The lower half of a grab's tine is a closed steel box, while its upper half is open for a cylinder. This part closes the box where the two meet. It stands between two side plates 73.3 mm apart and runs 81.7 mm from the inner face of the back plate to the belly plate, meeting them at about 64° and 58°. All four neighbours are S355 and are joined to it permanently. Logs can press on the belly here with 5 kN. Rain must stay out of the box for good, yet hot air has to escape while the box is being closed. There are five tines to a grab and 120 grabs a year, so 600 are needed.

A plain rectangle of 6.35 mm S355, laser cut, is enough. It acts as a strut between belly and back: 5 kN on 73.3 × 6.35 mm is 11 MPa.

The ends are cut square although they meet their neighbours at a slant. Each end touches along one edge and leaves a wedge of 3 to 4 mm at the other, which the weld fills. The wedge at the belly opens toward the cylinder and is filled from there. The one at the back opens into the box, so it must be filled before the second side plate goes on. Bevelling would add an operation and gain nothing.

Welding the last seam of a sealed box blows the molten metal out as the air inside heats up. A 7 mm hole, 12 mm from the belly end, lets the air escape. It is welded shut last, so the box cannot fill with water and rust from within.

The part in FreeCAD (millimetres):

```python
"""Bulkhead."""

from math import cos, radians, sin, sqrt

import FreeCAD as App
import Part
from FreeCAD import Vector


TINE_W, PLATE_T = 86, 6.35
TINE_GAP = TINE_W - 2 * PLATE_T
BACK_CENTRE = Vector(363, -15, 0)
BACK_R = 405
BACK_START = 91
BELLY_CENTRE = Vector(367, -8, 0)
BELLY_R = 311
BULKHEAD_ANGLE = 245
VENT_D, VENT_FROM_END = 7, 12  # vents the box for welding, and is welded shut last against the rain


def polar(radius, angle):
    return Vector(radius * cos(radians(angle)), radius * sin(radians(angle)), 0)


def run_to_circle(start, angle, centre, radius):
    """How far a line runs from a point outside a circle until it meets it."""
    along = (centre - start).dot(polar(1, angle))
    return along - sqrt(along**2 - (centre - start).Length ** 2 + radius**2)


BULKHEAD_TOP = BACK_CENTRE + polar(BACK_R - PLATE_T, BACK_START) + polar(PLATE_T, BULKHEAD_ANGLE + 90)
BULKHEAD_L = run_to_circle(BULKHEAD_TOP, BULKHEAD_ANGLE, BELLY_CENTRE, BELLY_R + PLATE_T)
length = BULKHEAD_L
vent = True

strip = Part.makeBox(length, TINE_GAP, PLATE_T, Vector(0, -TINE_GAP / 2, 0))
if vent:
    strip = strip.cut(Part.makeCylinder(VENT_D / 2, PLATE_T + 2, Vector(length - VENT_FROM_END, 0, -1)))

result = strip
Part.show(result)
```
